An ocean instrument is tied to its anchor by two burn links, which dissolve electrically in seawater on command. Each link is a flat metal foot, two thin upright foil necks and a hexagonal head, bought as one piece. Design the part that holds the foot down on its plastic block.

Datum: centre of the foot, top face.
- Foot: 36 × 42 mm, lying in a recess so that its face can come up against this part.
- Head: 22 mm across flats in the 36 mm direction, 24.2 over its rounded corners. A flexible 3 mm lead comes out of one flat in that direction, 5 mm above the head's underside. The link is already in place when this part goes on.
- Necks: 22 mm wide together, 17 mm high. At least 5 mm of that height must stand in open water.
- Four M5 screws at (±23, ±14), with 15 mm washers.
- Block: 68 × 50 mm.
- Pull: 1,200 N upward, for a year.
- It must not conduct.
- Yearly need: 20.

This is a plate with a window. The window is 24 × 28 mm, so the head passes with 1 mm to spare on each flat. With its lead bent up the head takes 25 mm that way, so the cap goes over it turned by 60°, and is turned square once it is down round the necks. It still covers the foot by 6 mm at two edges and 7 at the others. The same window lets the sea reach the necks.

Glass-epoxy laminate (G10) insulates, and is milled with a carbide cutter and dust extraction, outline and window in one go. The 5.5 mm screw holes are drilled in a jig. The outline is 64 × 46, inside the block's edge.

Thickness is 10 mm, which leaves 7 mm of the necks in the open. The necks pull close to the two strips at their ends, which are 20 mm wide and span 28 between screws. With 600 N each at mid-span they see 600 × 28 / 4 / (20 × 10² / 6) = 13 MPa. The screws stand 11 mm outside the window's edge, so the two 9 mm strips at the other edges bend as well, and see up to 600 × 11 / (2 × 9 × 10² / 6) = 22 MPa. G10 breaks at about 300 in bending. If only a quarter of that is allowed for a year's load in seawater, it may carry 75 MPa, over three times what the cap sees. A year's hold is still to be tested, on this laminate.

Acrylic would be easier to cut, on the laser, and breaks at about 70, but it creeps under a steady load. For lasting loads it is commonly allowed only 5 to 10 MPa, so a cap of the same shape in acrylic could be loaded to over twice its limit.

The model, in CadQuery:

```python
"""Release cap, milled from 10 mm glass-epoxy laminate (G10)."""

import cadquery as cq

CLEAR = {2.5: 2.9, 3: 3.4, 4: 4.5, 5: 5.5, 6: 6.6, 8: 9, 12: 13.5, 16: 17.5}
CAP_L, CAP_W, CAP_T = 64, 46, 10
RELEASE_HOLES = [(x, y) for x in (-23, 23) for y in (-14, 14)]
WINDOW = (24, 28)


def make_release_cap():
    cap = cq.Workplane("XY").rect(CAP_L, CAP_W).extrude(CAP_T).edges("|Z").fillet(3)
    window = cq.Workplane("XY").rect(*WINDOW).extrude(CAP_T).edges("|Z").fillet(3)
    cap = cap.cut(window)  # passes the link's head, and lets the sea reach the necks
    holes = cq.Workplane("XY").pushPoints(RELEASE_HOLES).circle(CLEAR[5] / 2).extrude(CAP_T)
    return cap.cut(holes)


result = make_release_cap()
```
